Beside a robot's wrist, a cable conduit must be held up, and the outer ring of a rotary feed-through kept from turning with the tool. One bracket does both. From the wrist pivot, with x forward, y to the left and z up, the housing offers M8 threads at x 228 and 272, z −100 on its face at y 129. The conduit's clamp block stands on the bracket at x 250 and has M6 threads at z 139 and 181. The ring's top lies at z −210, and a 12 mm pin rises from it at x 260, y 188; the tool axis is at x 260, y 0. The ring runs on its own bearing and must not be pushed off centre. Conduit and pin each push with about 100 N. Wiped-down surroundings; 500 a year.

Both jobs lie in two planes at right angles, so one strip of sheet with a single bend serves them. Stainless 304 stands wiping without paint.

The upright leg is 76 wide and 382 long. At the M8 screws the conduit's pull has a lever of 260 mm, which makes 26 Nm. On the 58 mm of width that the holes leave, 6 mm sheet takes it at 75 MPa; 3 mm would see 300.

The flange passes 5 mm above the ring and never touches it. Its slot for the pin is 12.5 wide and 22 long, and points towards the tool axis. The pin can therefore move 5 mm in or out, and the bracket holds the ring only against turning, so errors in bending do not load the bearing. The inner bend radius is 9 mm. The program draws the sheet's edges sharp. They must be broken by 0.5 mm all round before the bracket is fitted, because hands and cables meet them.

CAD program (build123d, mm):

```python
"""Dress bracket."""

import math
from typing import NamedTuple
from build123d import *

UP = (0, 0, 1)
FORE = (1, 0, 0)
RIGHT = (0, -1, 0)


class Boss(NamedTuple):
    """A circle that an outline wraps round. Plain (x, y, r) in an outline is a corner rounded by r."""
    x: float
    y: float
    r: float


def polar(radius, angle, centre=(0, 0)):
    return centre[0] + radius * math.cos(math.radians(angle)), centre[1] + radius * math.sin(math.radians(angle))


def grid(xs, ys):
    return [(x, y) for x in xs for y in ys]


def pair(half, middle=0):
    return middle - half, middle + half


CLEAR = {4: 4.5, 5: 5.5, 6: 6.6, 8: 9, 10: 11, 12: 13.5, 16: 17.5, 20: 22, 24: 26}
WRIST_OUT = 260
ARM_CLAMP_SCREW = 21
WRIST_SIDE = 129
DRESS_X = 250
DRESS_BEND = -190
CONDUIT_CLAMP_Z = 160
DRESS_SCREWS, TORQUE_PIN_Y, TORQUE_PIN, STATOR_FLOAT = grid(pair(22, DRESS_X), [-100]), 188, 12, 5
BRACKET = 6
BRACKET_BEND = 9


def outline(points):
    """A face bounded anticlockwise by straight lines, rounded corners and bosses."""
    wrapped = [p.r if isinstance(p, Boss) else 0 for p in points]
    lines = []
    for k, p in enumerate(points):
        n = (k + 1) % len(points)
        a, b = Vector(*p[:2]), Vector(*points[n][:2])
        way, lean = (b - a).normalized(), (wrapped[k] - wrapped[n]) / (b - a).length
        normal = way * lean + Vector(way.Y, -way.X) * math.sqrt(1 - lean ** 2)
        lines.append([a + normal * wrapped[k], b + normal * wrapped[n]])
    ways = [(b - a).normalized() for a, b in lines]
    for k, p in enumerate(points):
        if not isinstance(p, Boss):
            trim = p[2] * math.tan(math.radians(ways[k - 1].get_angle(ways[k])) / 2)
            lines[k - 1][1] -= ways[k - 1] * trim
            lines[k][0] += ways[k] * trim
    edges = []
    for k, p in enumerate(points):
        if p[2]:
            edges.append(Edge.make_tangent_arc(lines[k - 1][1], ways[k - 1], lines[k][0]))
        edges.append(Edge.make_line(*lines[k]))
    return Face(Wire(edges))


def oblong(x0, x1, y0, y1, r=0):
    return [(x0, y0, r), (x1, y0, r), (x1, y1, r), (x0, y1, r)]


def oval(x, y, length, width, angle=0):
    return [Boss(*polar(half, angle, (x, y)), width / 2) for half in pair((length - width) / 2)]


def pierced(points, holes=(), windows=()):
    """A flat outline with round holes, as (diameter, places), and windows."""
    with BuildSketch() as sketch:
        add(outline(points))
        for d, places in holes:
            with Locations(*places):
                Circle(d / 2, mode=Mode.SUBTRACT)
        for window in windows:
            add(outline(window), mode=Mode.SUBTRACT)
    return sketch.face()


def angled(leg, flange, width, thickness, radius):
    """Sheet whose leg ends at y = 0, where it bends up square into the flange."""
    bend = Axis((0, 0, thickness + radius), FORE)
    with BuildPart() as part:
        extrude(leg, thickness, dir=UP)
        revolve(Plane.XZ * outline(oblong(*pair(width / 2), 0, thickness)), bend, 90)
        extrude(flange.rotate(bend, 90), thickness, dir=RIGHT)
    return part.part


def dress_bracket_sheet():
    """Leg, flange, width, thickness and bend radius of the bracket that holds the conduit. The feed-through's stator rides on its own bearings:
    the flange passes 5 above it and only keeps it from turning, by a pin in a radial slot.
    The origin lies at x 250, y 129, z -190 from the wrist pivot; here x points forward, y down and z to the left.
    Only the flange's outline is turned afterwards: its y then points to the left, and starts at y 144 from the pivot."""
    holes = [(CLEAR[8], [(x - DRESS_X, DRESS_BEND - z) for x, z in DRESS_SCREWS]), (CLEAR[6], grid([0], pair(ARM_CLAMP_SCREW, DRESS_BEND - CONDUIT_CLAMP_Z)))]
    leg = pierced([(-38, DRESS_BEND - CONDUIT_CLAMP_Z - 32, 12), (38, DRESS_BEND - CONDUIT_CLAMP_Z - 32, 12), (38, 0, 0), (-38, 0, 0)], holes)
    slot = oval(WRIST_OUT - DRESS_X, TORQUE_PIN_Y - WRIST_SIDE - BRACKET - BRACKET_BEND, TORQUE_PIN + 2 * STATOR_FLOAT, TORQUE_PIN + 0.5, 90)
    flange = pierced([(-38, 0, 0), (38, 0, 0), (38, 66, 8), (-38, 66, 8)], windows=[slot])
    return leg, flange, 76, BRACKET, BRACKET_BEND


result = angled(*dress_bracket_sheet())
```
